- Clamps an acrylic dome window on to a camera housing, in pool water to 5 m.
- Datum: the housing's sealing face. The dome's flange lies on it, 58 mm across and 5 mm thick, without holes. The dome above is 52 mm across.
- A rubber ring, 52 mm bore and 2 mm cord, lies on the flange round the dome. It is to be squeezed by a quarter.
- The housing's flange is 72 mm across, with six M3 threads, 8 mm deep, on a 65 mm circle.
- Acrylic cracks if screws pull on it, so their force must not reach it.
- Warm air inside can push the dome out with about 35 N.
- Stay under 12 mm high, clear of the picture. Two a year.

To keep the screws' pull off the acrylic, the ring lands metal to metal on the housing. Only the rubber touches the dome. The recess is 6.5 mm deep: 5 mm for the flange and 1.5 mm for the 2 mm cord, which gives the 25% squeeze however hard the screws are tightened.

The recess is 58.4 mm wide and centres the flange with 0.2 mm to spare all round. Above it a lip closes in to 52.6 mm, just clear of the dome, and covers the cord. The lip is 2.5 mm thick, ample for 35 N, and makes the ring 9 mm high.

The outside matches the housing at 72 mm. The six 3.4 mm holes keep 1.6 mm of wall to the recess and 1.8 mm to the outside, so they are drilled in a jig. Turning from aluminium bar gives the recess its depth, the one size that matters; anodising protects it.

CAD program (FreeCAD, mm):

```python
"""Dome ring."""

import math
import FreeCAD as App
import Part
from FreeCAD import Vector

CLEAR = {3: 3.4, 4: 4.5, 5: 5.5, 10: 10.2}
BREAK = 0.5  # chamfer on turned and milled edges
DOME_FLANGE_T = 5
DOME_PCD = 65
DOME_SCREWS = 6
CAMERA_FLANGE = 72
RETAINER_H, RETAINER_BORE, RETAINER_SEAT = 9, 52.6, 58.4  # this ring lands on the body, so the screws' pull never reaches the acrylic
CUSHION_GLAND = 1.5


def polar(r, angle):
    return r * math.cos(math.radians(angle)), r * math.sin(math.radians(angle))


def circle_of(d, count, first=0):
    return [polar(d / 2, first + 360 * k / count) for k in range(count)]


def half_section(points):
    """Points (radius, z) as a face to revolve about Z."""
    return Part.Face(Part.makePolygon([Vector(r, 0, z) for r, z in [*points, points[0]]]))


def through(shape, points, d):
    return shape.cut([Part.makeCylinder(d / 2, 1000, Vector(x, y, -500)) for x, y in points])


DOME_HOLES = circle_of(DOME_PCD, DOME_SCREWS)
RETAINER_DEEP = DOME_FLANGE_T + CUSHION_GLAND
RETAINER_SKIN = [(CAMERA_FLANGE / 2 - BREAK, 0), (CAMERA_FLANGE / 2, BREAK), (CAMERA_FLANGE / 2, RETAINER_H - BREAK),
    (CAMERA_FLANGE / 2 - BREAK, RETAINER_H)]
RETAINER_INSIDE = [(RETAINER_SEAT / 2 + BREAK, 0), (RETAINER_SEAT / 2, BREAK), (RETAINER_SEAT / 2, RETAINER_DEEP), (RETAINER_BORE / 2, RETAINER_DEEP),
    (RETAINER_BORE / 2, RETAINER_H)]

ring = half_section([*RETAINER_SKIN, *reversed(RETAINER_INSIDE)]).revolve(Vector(0, 0, 0), Vector(0, 0, 1), 360)
ring = through(ring, DOME_HOLES, CLEAR[3])

result = ring
Part.show(result)
```
